Beside a desktop robot stands the solenoid valve that works its gripper, and this part holds it to the bench.

- Datum: the valve's upright mounting face, x = 0, at bench level. The valve lies on the -x side.
- The face has M3 threads 5.5 mm deep at y = -14 and y = 12, both 32 mm above the bench.
- The valve's underside must stay 14 mm up, because its end overhangs a plate. This plate lies on the bench, is 8 mm thick and starts at y = 33. The valve's top, with two tube elbows, is at 40 mm; the tubes leave at 49 mm.
- The bench has slot nuts for M5 screws. Leave room for a 20 mm washer on the +x side.
- Students may tug the tubes with 20 N.
- Indoor use, 2,500 a year.

One L of sheet does the job: an upright behind the valve and a foot turned away from it, so that both bench screws can be reached from above. I laser-cut it from 2 mm 5052, which takes the 2 mm inside bend without cracking, and fold it once.

The upright is 38 mm high, just under the valve's top, so the elbows are free to swivel. An M3 x 6 screw through 2 mm leaves 4 mm in the valve's thread.

The foot is 32 mm deep with 5.5 mm holes at x = 20, 36 mm apart. A 20 mm washer there spans x = 10 to 30, clear of the bend. At y = -19 it overhangs the foot's end by 2 mm, which does no harm, as the screw's head presses well inside. The foot's outer corners have an 8 mm radius, since hands pass there.

The upright's two top corners get the same 8 mm radius in the blank. Left square, 38 mm up where hands reach for the tubes, they could scratch a hand.

A 20 N tug at 49 mm bends the root by 20 x 47 = 940 N mm. Over 54 x 2² / 6 = 36 mm³ that is 26 MPa, far below yield.

The model, in CadQuery:

```python
"""Valve bracket."""

import cadquery as cq

CLEAR = {2.5: 2.9, 3: 3.4, 4: 4.5, 5: 5.5, 6: 6.6}
VALVE_Z = 14
VALVE_SCREWS = [(-14, 18), (12, 18)]
BRACKET_T, BRACKET_L, BRACKET_FOOT, BRACKET_H, BRACKET_CORNER, BRACKET_HOLES = 2, 54, 32, 38, 8, [(20, -19), (20, 17)]

t = BRACKET_T
bracket = (
    cq.Workplane("XZ")
    .polyline([(0, 0), (BRACKET_FOOT, 0), (BRACKET_FOOT, t), (t, t), (t, BRACKET_H), (0, BRACKET_H)])
    .close()
    .extrude(BRACKET_L / 2, both=True)
    .edges(cq.selectors.NearestToPointSelector((t, 0, t)))
    .fillet(t)
    .edges(cq.selectors.NearestToPointSelector((0, 0, 0)))
    .fillet(2 * t)
    .edges("|Z and >X")
    .fillet(BRACKET_CORNER)
    .edges("|X and >Z")  # top of the upright
    .fillet(BRACKET_CORNER)
)
foot_holes = cq.Workplane("XY").pushPoints(BRACKET_HOLES).circle(CLEAR[5] / 2).extrude(t)
valve_holes = (
    cq.Workplane("YZ", origin=(0, 0, VALVE_Z))
    .pushPoints(VALVE_SCREWS)
    .circle(CLEAR[3] / 2)
    .extrude(t)
)

result = bracket.cut(foot_holes).cut(valve_holes)
```
